Each finger of a robot hand swings sideways by up to 21.5° either way, driven by a small pinion beside its swing axis. This part takes the pinion's force to the finger's root. The pinion has 12 teeth of module 0.5, shifted by +0.3, and stands 17.5 mm from the axis, opposite the finger.

The root's flat face offers, from the swing axis, a spigot of 5.97 mm on the axis itself, a 3 mm dowel 7 mm toward the finger, and two M2 threads 3 mm toward the finger and 5 mm to each side. In front of that face there are 5.7 mm of room up to a fixed plate. The peak torque is 5.5 N·m, and the gears are greased. Thirty are needed a year.

A centre distance of 17.5 mm with 12 teeth leaves 58 for this wheel, shifted by −0.3 to match. The finger swings only 43° in all, so I keep a sector 12 teeth wide, about 74°, and the pinion stays in mesh at both stops.

At the 14.5 mm pitch radius the teeth carry 5.5 / 0.0145 = 380 N. With a thickness of 5.2 mm and a form factor of 0.4, they bend at 380 / (5.2 × 0.5 × 0.4) = 365 MPa. That calls for 16MnCr5. The thickness leaves 0.5 mm to the fixed plate.

The 6 mm bore centres the sector on the spigot and the dowel carries the torque, 5.5 / 0.007 = 790 N, so the two screws only clamp. Their heads are sunk 2.1 mm to stay off the plate. A 6.5 mm hole lightens the web. The blank is milled, the teeth are hobbed, and the sector is hardened and ground.

CAD program (CadQuery, mm):

```python
"""Spread sector."""

import math
import cadquery as cq

LINK_PIN_D = 3
GROUND_TIGHT = 0.01
KEY_SLIP = LINK_PIN_D + 2 * GROUND_TIGHT
MODULE = 0.5
BACKLASH = 0.04
SECTOR_Z = 58
PINION_SHIFT = 0.3
SECTOR_TEETH = 12
SECTOR_T = 5.2
SECTOR_BORE = 6
SECTOR_SCREWS = [(-5, 3), (5, 3)]
SECTOR_DOWEL = (0, 7)
SECTOR_HOLE = (6.5, 8)
CLEAR = {1.6: 1.8, 2: 2.2, 2.5: 2.7, 3: 3.4, 5: 5.5}
HEAD = {1.6: 3.2, 2: 4.1, 2.5: 4.8, 3: 6, 5: 9.5}  # counterbores
LEAD_IN = 0.3


def teeth(count, shift=0.0):
    """An involute wheel of 20 degrees with a tooth on +x."""
    pitch, angle = MODULE * count / 2, math.radians(20)
    base, tip, root = pitch * math.cos(angle), tip_radius(count, shift), pitch - MODULE * (1.25 - shift)
    involute = lambda r: math.tan(math.acos(min(base / r, 1))) - math.acos(min(base / r, 1))
    half = lambda r: (MODULE * (math.pi / 2 + 2 * shift * math.tan(angle)) - BACKLASH) / (2 * pitch) + involute(pitch) - involute(r)
    at = lambda r, a: (r * math.cos(a), r * math.sin(a))
    middle, step = (2 * root + tip) / 3, 2 * math.pi / count
    wheel = cq.Workplane("XY").moveTo(*at(root, -half(root)))
    for k in range(count):
        a = k * step
        wheel = (
            wheel.threePointArc(at(middle, a - half(middle)), at(tip, a - half(tip)))
            .threePointArc(at(tip, a), at(tip, a + half(tip)))
            .threePointArc(at(middle, a + half(middle)), at(root, a + half(root)))
            .threePointArc(at(root, a + step / 2), at(root, a + step - half(root)))
        )
    return wheel.close().extrude(SECTOR_T)


def tip_radius(count, shift=0.0):
    return MODULE * (count / 2 + 1 + shift)


def sector_blank():
    """A spread sector before its teeth are cut; they lie toward its pinion, which for a finger is toward -y."""
    half, tip = math.radians(180 * SECTOR_TEETH / SECTOR_Z), tip_radius(SECTOR_Z, -PINION_SHIFT)
    at_radius = lambda r, s: (r * math.sin(s * half), -r * math.cos(s * half))
    shoulder, crown = (SECTOR_SCREWS[1][0] + 3.2, 4.5), (2, SECTOR_DOWEL[1] + 3.2)
    corners = [
        shoulder,
        crown,
        (-crown[0], crown[1]),
        (-shoulder[0], shoulder[1]),
        at_radius(tip - 3, -1),
        at_radius(1.5 * tip, -1),
        at_radius(1.5 * tip, 1),
        at_radius(tip - 3, 1),
    ]
    return (
        cq.Workplane("XY")
        .polyline(corners)
        .close()
        .extrude(SECTOR_T)
        .edges("|Z")
        .filter(lambda e: e.Center().y > 0)
        .fillet(2)
        .edges("|Z")
        .filter(lambda e: -tip < e.Center().y < 0)
        .fillet(3.3)
    )


result = (
    sector_blank()
    .intersect(teeth(SECTOR_Z, -PINION_SHIFT))
    # fitting holes with a lead-in
    .faces("<Z")
    .workplane(origin=(0, 0, 0))
    .cskHole(SECTOR_BORE, SECTOR_BORE + 2 * LEAD_IN, 90)
    .faces("<Z")
    .workplane(origin=(*SECTOR_DOWEL, 0))
    .cskHole(KEY_SLIP, KEY_SLIP + 2 * LEAD_IN, 90)
    .faces(">Z")
    .workplane(origin=(0, 0, SECTOR_T))
    .pushPoints(SECTOR_SCREWS)
    .cboreHole(CLEAR[2], HEAD[2], 2.1)
    .faces(">Z")
    .workplane(origin=(0, -SECTOR_HOLE[1], SECTOR_T))
    .hole(SECTOR_HOLE[0])
)
```
